- Purpose: carry a wheeled car's tower on its side beams, one at each corner.
- Datum: the axle's height and the tower post's outer face.
- Tower post: 180 x 180 x 8 hollow section, upright, at 0.
- Post's bottom plate: 260 x 260 x 20, welded under the post, its top 100 mm below the axle. It reaches 40 mm out from the post's face, under this part.
- Side beam: 100 x 200 x 8 hollow section, level, from 100 mm below the axle to 100 above. Its near face is 283 mm out and parallel to the post's.
- Wheel: 535 mm out and, along the car, 325 mm beyond this part. The next part of this kind on the same side beam is 1,250 mm away.
- Load: 21 kN a wheel with the car full; 42 kN if uneven rails leave the car on two diagonal wheels.
- One of the four also supports a terminal box's plate, level with the side beam's top.
- The finished frame is not machined. 80 a year.

This is a short cantilever between two parallel faces, so a square-cut hollow section does it: S235, 160 x 200 x 8, sawn to 283 mm.

The 200 mm depth matches the side beam. Top and bottom come out flush, and the terminal box's plate lies flat across both. The 160 mm width stays 10 mm inside the post's sides.

Bending is greatest at the post. On two diagonal wheels, the wheel's overhang raises the load to 42 x 1,575 / 1,250 = 53 kN. At 0.535 m that is 28 kN m, and the section has 303,000 mm³, which gives about 93 MPa. S235 bears that with a factor of 2.5. On four even wheels the stress is 37 MPa. The closed section also resists twist when one wheel rides higher. Square saw cuts set the distance, since nothing is machined later.

The wheel pushes up, so the bottom wall is in tension at the post, and the post's bottom plate covers its seam there. That wall must be welded to the plate instead, with an 8 mm fillet across the plate's edge and a seam along each side. It pulls with about 110 kN, which is about 150 MPa in the fillet's 128 mm under the flat of the wall; a fillet on S235 bears about 200 MPa. Left unwelded, it would at least double the stress in the other three walls.

CAD program (build123d, mm):

```python
"""Car stub, drawn on end: z runs out from the post's face, y points up, and the origin is at the axle's height."""

import functools
from collections import namedtuple
from build123d import *

Tube = namedtuple("Tube", "w h wall")  # hollow section, outside corners of twice the wall
Insert = namedtuple("Insert", "bore side hub bolts hole flange hub_h height ring_l rim grub grub_end")
LEG_Y = 1250
WHEEL_W = 96
AXLE_L = 493
COLLAR_L = 15
AXLE_Y = LEG_Y + WHEEL_W / 2 - 2 - AXLE_L  # inner end; the outer one stays 2 inside the wheel
COLLAR_AT = LEG_Y - WHEEL_W / 2 - COLLAR_L - AXLE_Y
AXLE_UNIT = Insert(60, 175, 136, 143, 19, 20, 48, 69, 65, 76, 10, 10)  # axle bearing; each wheel has two, side by side on its axle, and the outer one takes 33 kN under a loaded car
CAR_BEAM, SIDE_BEAM, TOWER_POST = Tube(160, 200, 8), Tube(100, 200, 8), Tube(180, 180, 8)
PILLAR_XY = 625
CHEEK_T = 20
SIDE_BEAM_Y = AXLE_Y + COLLAR_AT - AXLE_UNIT.height - CHEEK_T - SIDE_BEAM.w / 2
CAR_STUB_L = SIDE_BEAM_Y - SIDE_BEAM.w / 2 - PILLAR_XY - TOWER_POST.w / 2
S235 = "mild steel S235"
GREY = "#a4a8aa paint"
PIECES = {}


def listed(**entry):
    """Enters the piece that a make_ function builds in the parts list."""
    def enter(make):
        cached, folder = functools.cache(make), make.__name__.removeprefix("make_")
        cached.piece = folder.replace("_", " ").capitalize()
        PIECES[cached.piece] = entry if "bought" in entry else {"folder": folder, **entry}
        return cached
    return enter


def made(material, finish, **more):
    return listed(material=material, finish=finish, **more)


def hollow(section, length):
    with BuildPart() as tube:
        with BuildSketch():
            RectangleRounded(section.w, section.h, 2 * section.wall)
            RectangleRounded(section.w - 2 * section.wall, section.h - 2 * section.wall, section.wall, mode=Mode.SUBTRACT)
        extrude(amount=length)
    return tube.part


@made(S235, GREY)
def make_car_stub():
    return hollow(CAR_BEAM, CAR_STUB_L)


result = make_car_stub()
```
